This part ties a table-top exercise arm to its table clamp. Datum: centre of its underside, X toward the table's edge, which is 48 mm away.

- On top, a bearing hub with an 84 mm flange and four M6 threads 35 mm out, at 45°, 135°, 225° and 315°.
- A round housing, 154.6 mm inside where it surrounds this part, with four M4 threads 71 mm out, at 60°, 120°, 240° and 300°.
- A circuit board on spacers, held by M3 screws from above at (-56, ±41) and (-68, ±16); a cable clip with an M4 screw at (-15, 55).
- Two leads, with plugs that pass a 6 mm bore, run from beside the clip under the hub to its open centre.
- The clamp's upright leg, 100 mm wide, meets the underside from X 50 to 56.35 and brings a bending moment of 139 N·m.
- A 2 mm rubber pad lies underneath; nothing may stand proud there.
- Indoor use, 60 a year.

The clamp's moment settles the thickness. Over the leg's 100 mm, a 6.35 mm plate is bent to 139 000 / 672 = 207 MPa; 5 mm would reach 333 MPa, almost the 355 MPa yield of S355. That steel also welds to the clamp leg without fuss.

The plate is a laser-cut disc of 154 mm. It clears the housing by 0.3 mm all round, and at X 56 it is still 105 mm wide, enough for the leg and its weld. Hub and housing screws come from below with countersunk heads, so the pad lies flat. The board and clip screws get threads in the plate itself, which saves nuts that nobody could reach later.

A 10 mm slot runs from the 20 mm centre hole to 61 mm out, beyond the hub's 42 mm flange radius. Leads and plugs can then be drawn under the hub after it is bolted down. Holes are drilled and tapped in a jig, and the plate is powder coated after welding.

The model, in build123d:

```python
"""Base plate."""

import math
from build123d import *

PITCH = {2.5: 0.45, 3: 0.5, 4: 0.7, 5: 0.8, 6: 1, 8: 1.25, 10: 1.5}
CLEARANCE = {2.5: 2.7, 3: 3.4, 4: 4.5, 5: 5.5, 6: 6.6, 8: 9}
SUNK_HEAD = 2.24  # ISO 10642, times the thread
PLATE_T = 6.35
PLATE_D = 154
SHELL_SCREW_R = 71
SHELL_SCREW_ANGLES = (60, 120, 240, 300)
HUB_SCREW_R = 35
MAIN_SCREWS = [(-56, 41), (-56, -41), (-68, 16), (-68, -16)]
CLIP_AT = (-15, 55)
Z = (0, 0, 1)
DOWN = (0, 0, -1)
CUT = Mode.SUBTRACT
ON_FLOOR = (Align.CENTER, Align.CENTER, Align.MIN)


def polar(r, angle):
    return r * math.cos(math.radians(angle)), r * math.sin(math.radians(angle))


def aim(at, z, x=None):
    """The place whose origin is at, and whose own Z and X point along z and x."""
    return Plane(at, x_dir=x, z_dir=z).location


def disc(d, z0, z1, at=Location(), mode=Mode.ADD):
    with Locations(at * Pos(0, 0, min(z0, z1))):
        Cylinder(d / 2, abs(z1 - z0), align=ON_FLOOR, mode=mode)


def plain(at, along, d, depth):
    return dict(at=at, along=along, d=d, depth=depth)


def sunk(at, along, m, depth):
    return dict(plain(at, along, CLEARANCE[m], depth), countersink=SUNK_HEAD * m)


def tapped(at, along, m, depth, pitch=None):
    """A thread of that depth, drilled two pitches deeper."""
    pitch = pitch or PITCH[m]
    return dict(plain(at, along, round(m - pitch + 0.01, 1), depth + 2 * pitch), tap=m, tap_depth=depth, pitch=pitch)


def drill(holes):
    for hole in holes:
        at, d = aim(hole["at"], hole["along"]), hole["d"]
        disc(d, 0, hole["depth"], at, CUT)
        with Locations(at * Pos(0, 0, hole["depth"])):
            Cone(d / 2, 0, 0.3 * d, align=ON_FLOOR, mode=CUT)
        if "tap" in hole:
            disc(hole["tap"], 0, hole["tap_depth"], at, CUT)
        if "ream" in hole:
            disc(hole["ream"], 0, hole["depth"] - 0.5, at, CUT)
        if "countersink" in hole:
            with Locations(at):
                Cone(hole["countersink"] / 2, 0, hole["countersink"] / 2, align=ON_FLOOR, mode=CUT)


SHELL_SCREWS = [polar(SHELL_SCREW_R, a) for a in SHELL_SCREW_ANGLES]
HUB_SCREWS = [polar(HUB_SCREW_R, a) for a in range(45, 360, 90)]
BASE_PLATE_HOLES = ([sunk((*p, 0), Z, 4, PLATE_T + 1) for p in SHELL_SCREWS] + [sunk((*p, 0), Z, 6, PLATE_T + 1) for p in HUB_SCREWS]
                    + [tapped((*p, PLATE_T), DOWN, 3, PLATE_T + 1.5) for p in MAIN_SCREWS] + [tapped((*CLIP_AT, PLATE_T), DOWN, 4, PLATE_T + 2)])

with BuildPart() as plate:
    with BuildSketch():
        Circle(PLATE_D / 2)
        Circle(10, mode=CUT)
        with Locations((0, 28)):  # the harness leaves under the hub
            SlotCenterToCenter(56, 10, rotation=90, mode=CUT)
    extrude(amount=PLATE_T)
    drill(BASE_PLATE_HOLES)

result = plate.part
```
